- On each side of a weeding robot, a thin wire shows how near the outer crop row is. This piece holds that wire.
- Base: outer face of an upright 3 mm disc with one 6.6 mm hole, reached from behind by an M6 screw 12 mm long.
- Wire: Ø2.5 spring wire, parallel to the disc, its axis 32 mm out from the face and crossing the hole's axis.
- The wire's free length is set with hand tools.
- Leaves drag with up to 2 N, 420 mm along the wire.
- Nothing may stand out more than 50 mm from the disc.
- Wet leaves and soil; 200 a year.

A plain round post does the job: a thread in each end and one hole across. It is turned from 12 mm free-cutting bar, 42 mm long, and zinc plated.

The wire passes through a 2.6 mm cross hole. An M5 screw comes down from the outer end and presses straight on it, so the wire can be slid along and locked again. The hole is drilled before the M5 thread is cut, so that the tap clears the burr. With a 10 mm screw the head ends about 46 mm from the disc, inside the limit.

Leaf drag twists the post with 2 N × 0.42 m = 0.84 N m. An M6 screw tightened to 6 kN resists about 4 N m by friction under the post, so it needs no second fixing. Both threads are blind and leave solid steel between them.

The model, in FreeCAD:

```python
"""Whisker post."""

import FreeCAD as App
import Part
from FreeCAD import Vector

PITCH = {3: 0.5, 4: 0.7, 5: 0.8, 6: 1, 8: 1.25, 10: 1.5, 12: 1.5, 16: 1.5, 20: 1, 23: 1}
CORE, TAP_RUNOUT = {3: 2.5, 4: 3.3, 5: 4.2, 6: 5, 8: 6.8, 10: 8.5}, 2  # tap drills, and the pitches that they go past a blind thread
POINT = 0.3  # a 118 degree drill's point, over its diameter
LEAD_IN = 0.5
WHISKER_D = 2.5
POST_D, POST_L, POST_WIRE, POST_TAP = 12, 42, 32, 14
X, Z = Vector(1, 0, 0), Vector(0, 0, 1)


def tapped_hole(d, depth):
    """A blind thread with the tap drill's run-out under it; the mouth is at the origin."""
    floor = depth + TAP_RUNOUT * PITCH[d]
    point = POINT * CORE[d]
    thread = Part.makeCylinder(d / 2, depth, Z * -depth)
    runout = Part.makeCylinder(CORE[d] / 2, floor - depth, Z * -floor)
    tip = Part.makeCone(0, CORE[d] / 2, point, Z * -(floor + point))
    return thread.multiFuse([runout, tip]).removeSplitter()


post = Part.makeCylinder(POST_D / 2, POST_L)
post = post.makeChamfer(LEAD_IN, [e for e in post.Edges if isinstance(e.Curve, Part.Circle)])
post = post.cut(tapped_hole(6, POST_TAP).rotated(Vector(0, 0, 0), X, 180))
post = post.cut(tapped_hole(5, POST_TAP).translated(Z * POST_L))
post = post.cut(Part.makeCylinder(WHISKER_D / 2 + 0.05, 2 * POST_D, Vector(-POST_D, 0, POST_WIRE), X))

result = post
Part.show(result)
```
